Each shoulder of a humanoid robot needs a bracket that holds the arm's first drive and a lifting eye. Positions count from the drive's axis, and outward from the robot's middle.

- Torso wall: outer face at 142 mm. Seven M4 screws, at ±55 mm fore and aft, 52, 82 and 114 mm below the axis, and one at 0, 114 mm below.
- Cross tube on the axis: 128 mm outside, 3 mm wall, ending at 142 mm. Four radial M4 screws at 135 mm, at 0, 55, 125 and 180°.
- Drive: 80 mm in diameter, front face at 172 mm, body reaching inward to 107 mm. Four M4 on a 69 mm circle; two 5 mm torque pins at radius 34.5 mm, ±67.5° from forward. Its 56 mm output turns.
- The arm's disc turns from 179 mm outward.
- Arm's leads: tied behind the eye, 88 mm above the axis, on a saddle with one M3 screw.
- Loads: 57 N m about the axis; 600 N upward at an M8 eye.
- 40 a year, left and right.

Three joints must line up here: drive, cross tube and torso wall. I mill the mount from one block of 6061, so that seat and spigot belong to one piece.

The drive stands in an 80.04 mm bore behind a 6 mm front wall that ends at 178 mm, 1 mm short of the arm's disc. The torque pins pass through that wall. At 57 N m each carries 57 / (2 × 0.0345) = 826 N, or about 60 MPa in shear on its diamond-shaped end. Behind the seat the bore opens to 103 mm.

A part-ring spigot reaches 14 mm into the tube and takes its radial screws. Below, a 6 mm base lies on the wall, braced by two tapered ribs 8 mm thick. The pocket between the ribs ends 54 mm below the axis, which leaves 2.5 mm of wall under the 103 mm bore. Ending at 52 mm, it would leave only 0.5 mm, too thin to mill soundly.

The eye stands on a post 22 × 22 mm, 100 mm above the axis. 600 N makes only 1.4 MPa there. The mount is symmetric fore and aft and has a second pair of pin holes, so one part serves both shoulders.

The model, in CadQuery:

```python
"""Shoulder mount."""

import math
import cadquery as cq

SLIP = 0.04
LEAD_IN = 0.4
PITCH = {3: 0.5, 8: 1.25}
CLEARANCE = {3: 3.4, 4: 4.5}
HEAVY_DOWEL = (5, 12)
MODULE_D, MODULE_OUTPUT_D, MODULE_BOLT_CIRCLE = 80, 56, 69
TORSO_SIDE = 142
TUBE_D, TUBE_WALL = 128, 3
MOUNT_R, MOUNT_RING_R, MOUNT_BASE_T, MOUNT_FACE, MOUNT_WALL, MOUNT_DROP, MOUNT_BORE = 68, 56, 6, 178, 6, 125, 103
EYE_Y, EYE_Z = 153, 100


def polar(r, angle, centre=(0, 0)):
    return centre[0] + r * math.cos(math.radians(angle)), centre[1] + r * math.sin(math.radians(angle))


def belt(plane, *wheels):
    """The outline that runs anticlockwise round circles (x, y, r); a negative r is a hollow, 0 a corner."""
    leave = [math.atan2(b[1] - a[1], b[0] - a[0]) - math.acos((a[2] - b[2]) / math.dist(a[:2], b[:2])) for a, b in zip(wheels, wheels[1:] + wheels[:1])]
    for k, (x, y, r) in enumerate(wheels):
        sweep = (leave[k] - leave[k - 1]) % math.tau - (math.tau if r < 0 else 0)
        start, middle, end = [polar(r, math.degrees(leave[k - 1] + sweep * t), (x, y)) for t in (0, 0.5, 1)]
        plane = plane.lineTo(*start) if k else plane.moveTo(*start)
        if r:
            plane = plane.threePointArc(middle, end)
    return plane.close()


def across(y):
    """A workplane drawn in x, z; it looks toward -y."""
    return cq.Workplane("XZ", origin=(0, y, 0))


def block(x, y, z):
    """A box between limits."""
    size = [b - a for a, b in (x, y, z)]
    return cq.Workplane("XY").box(*size, centered=False).translate((x[0], y[0], z[0]))


def tapped(face, m, thread):
    """A blind tapped hole, drilled two pitches deeper."""
    drilled = face.circle((m - PITCH[m]) / 2).extrude(-thread - 2 * PITCH[m])
    return face.circle(m / 2).extrude(-thread).union(drilled)


def make_shoulder_mount():
    """About the shoulder's pitch axis."""
    base, leg = TORSO_SIDE + MOUNT_BASE_T, 47
    pocket = MOUNT_FACE - MOUNT_WALL - 4

    def post(r):
        return (11 + r, 75, -r), (11, EYE_Z, 0), (-11, EYE_Z, 0), (-11 - r, 75, -r)

    # Base plate, ring with legs, and the eye's post
    mount = belt(across(TORSO_SIDE), (0, 0, MOUNT_R), (-54, 8 - MOUNT_DROP, 8), (54, 8 - MOUNT_DROP, 8), (0, 0, MOUNT_R), *post(9)).extrude(-MOUNT_BASE_T)
    ring = belt(across(base), (0, 0, MOUNT_RING_R), (-leg, -MOUNT_RING_R, 0), (-leg, -MOUNT_DROP, 0), (leg, -MOUNT_DROP, 0), (leg, -MOUNT_RING_R, 0))
    mount = mount.union(ring.extrude(base - MOUNT_FACE))
    mount = mount.union(belt(across(base), (0, 0, MOUNT_RING_R), *post(20)).extrude(base - (2 * EYE_Y - TORSO_SIDE)))

    # Sloping legs and the openings between them
    slope = (
        cq.Workplane("YZ", origin=(-leg - 5, 0, 0))
        .polyline([(base, -MOUNT_DROP), (MOUNT_FACE, -MOUNT_DROP), (MOUNT_FACE, -53)])
        .close()
        .extrude(2 * (leg + 5))
    )
    mount = mount.cut(slope)
    mount = mount.cut(block((-39, 39), (base, MOUNT_FACE), (-MOUNT_DROP - 10, -54)).edges("|Y").fillet(6))  # leaves 2.5 mm of wall under the bore
    mount = mount.cut(block((-36, 36), (TORSO_SIDE, base), (-106, -57)).edges("|Y").fillet(4))

    # Spigot in the torso's tube
    mount = mount.union(across(TORSO_SIDE).circle((TUBE_D - 2 * TUBE_WALL - 0.2) / 2).extrude(14))
    mount = mount.cut(block((-TUBE_D, TUBE_D), (TORSO_SIDE - 14, TORSO_SIDE - 3), (-TUBE_D, -16)))

    # Stepped bore, with the module's seat and its lead-in
    seat_r = (MODULE_D + SLIP) / 2
    bore = (
        cq.Workplane("XY")
        .polyline([
            (0, TORSO_SIDE - 14),
            (MOUNT_BORE / 2 + 2, TORSO_SIDE - 14),
            (MOUNT_BORE / 2 + 2, TORSO_SIDE),
            (MOUNT_BORE / 2, TORSO_SIDE),
            (MOUNT_BORE / 2, pocket),
            (seat_r + LEAD_IN, pocket),
            (seat_r, pocket + LEAD_IN),
            (seat_r, pocket + 4),
            (MODULE_OUTPUT_D / 2 + 1, pocket + 4),
            (MODULE_OUTPUT_D / 2 + 1, MOUNT_FACE),
            (0, MOUNT_FACE),
        ])
        .close()
        .revolve(360, (0, 0, 0), (0, 1, 0))
    )
    mount = mount.cut(bore)
    mount = mount.cut(block((-MOUNT_R, MOUNT_R), (base + 5, MOUNT_FACE - 12), (2, 35)).edges("|X").fillet(5.5))

    mount = mount.cut(across(base).pushPoints([polar(62, a) for a in (-20, 15, 50, 130, 165, 200)]).circle(3.4 / 2).extrude(3))
    dowels = [polar(MODULE_BOLT_CIRCLE / 2, a) for a in (67.5, 112.5, 247.5, 292.5)]
    mount = mount.cut(across(MOUNT_FACE).pushPoints(dowels).circle(HEAVY_DOWEL[0] / 2).extrude(MOUNT_WALL))  # a pair for each side of the robot
    side_hole = cq.Workplane("YZ", origin=(leg + 2 - 14, 160, -62)).circle(16 / 2).extrude(14)
    mount = mount.cut(side_hole).cut(side_hole.mirror("YZ"))

    # Clearance holes for the mount's and the module's bolts
    mount_bolts = [(x, z) for x in (-55, 55) for z in (-52, -82, -114)] + [(0, -114)]
    mount = mount.cut(across(base).pushPoints(mount_bolts).circle(CLEARANCE[4] / 2).extrude(MOUNT_BASE_T + 1))
    front = cq.Workplane(cq.Plane(origin=(0, MOUNT_FACE, 0), xDir=(1, 0, 0), normal=(0, 1, 0)))
    mount = (
        mount.copyWorkplane(front)
        .pushPoints([polar(MODULE_BOLT_CIRCLE / 2, a) for a in (45, 135, 225, 315)])
        .cskHole(CLEARANCE[4], 9.2, 90, depth=MOUNT_WALL + 1)
    )

    # Tapped holes for the tube, the eye and the ties
    tube_hole = cq.Workplane("YZ", origin=(52, TORSO_SIDE - 7, 0)).circle(4 / 2).extrude(9.5)
    for a in (0, 55, 125, 180):
        mount = mount.cut(tube_hole.rotate((0, 0, 0), (0, 1, 0), -a))
    mount = mount.cut(tapped(cq.Workplane("XY", origin=(0, EYE_Y, EYE_Z)), 8, 15))
    tie = tapped(cq.Workplane("YZ", origin=(11, EYE_Y, EYE_Z - 12)), 3, 5)
    return mount.cut(tie).cut(tie.mirror("YZ"))  # a hole for each side of the robot


result = make_shoulder_mount()
```
